An 80 g action camera rides on a 5 g plate above a drone's roof, and the rotors shake that roof at about 220 Hz in the hover. Four of these parts, one near each corner of the small plate, carry it and keep the shake out of the picture. Aim for a natural frequency below a third of the rotors'.

Both plates are 2 mm thick and stand 7.2 mm apart, face to face. The roof's holes are 7 mm, the camera plate's 6 mm, on the same axis. The part must go in and come out by hand, without tools or glue. A screw head on the roof comes within 6.3 mm of the nearest axis. Temperatures run from -10 to 55 °C. Yearly need: 12,000.

A third of 220 Hz is 73 Hz. For 85 g that allows at most 0.085 x (2π x 73)² = 17,900 N/m, or 4.5 N/mm for each of the four. A solid plug would be much stiffer than a shell, so I make it hollow, in silicone of 30 Shore A, which stays soft in the cold. With a 0.8 mm wall I estimate 13 N/mm for the set, which gives 62 Hz. That is to be tested.

The body is 9.4 mm across and fills the 7.2 mm gap. Necks of 7 and 6 mm fill the holes, and 1.5 mm lips of the body's diameter button through and hold it.

It is compression moulded round a core. The chamber is 7.8 mm wide and the lower mouth 5.2 mm, so the rubber must stretch by half to strip off, which soft silicone does. A 2 mm bore runs out at the top.

CAD program (CadQuery, mm):

```python
"""Damper."""

import cadquery as cq

PLATE_T = 2
DAMPER_D, DAMPER_NECK, DAMPER_LIP, DAMPER_BODY, DAMPER_BORE = 9.4, 6, 1.5, 7.2, 2
DAMPER_WALL, DAMPER_FOOT, DAMPER_MOUTH = 0.8, 7, 5.2  # wall, lower neck, and the opening that strips off the core


def rounded(corners):
    """A polygon whose corners are (x, y, radius)."""
    points = [(x, y) for x, y, _ in corners]
    sketch = cq.Sketch().polygon(points + points[:1])
    for x, y, r in corners:
        if r:
            sketch = sketch.reset().vertices(cq.selectors.NearestToPointSelector((x, y, 0))).fillet(r)
    return sketch.reset()


DAMPER_H = 2 * (DAMPER_LIP + PLATE_T) + DAMPER_BODY


def damper_bore():
    r, floor = DAMPER_D / 2 - DAMPER_WALL, DAMPER_LIP + PLATE_T + DAMPER_WALL
    return [
        (DAMPER_MOUTH / 2, 0, 0),
        (DAMPER_MOUTH / 2, floor, 0.5),
        (r, floor, 0.5),
        (r, DAMPER_H - floor, 0.5),
        (DAMPER_BORE / 2, DAMPER_H - floor, 0.5),
        (DAMPER_BORE / 2, DAMPER_H, 0),
    ]


r, waist = DAMPER_D / 2, DAMPER_LIP + PLATE_T
low, high = (
    [(r, 0, 0.6), (r, DAMPER_LIP, 0.3), (neck / 2, DAMPER_LIP, 0), (neck / 2, waist, 0), (r, waist, 0.9)]
    for neck in (DAMPER_FOOT, DAMPER_NECK)
)
profile = rounded(low + [(x, DAMPER_H - z, f) for x, z, f in reversed(high)] + damper_bore()[::-1])

result = cq.Workplane("XZ").placeSketch(profile).revolve(360, (0, 0, 0), (0, 1, 0))
```
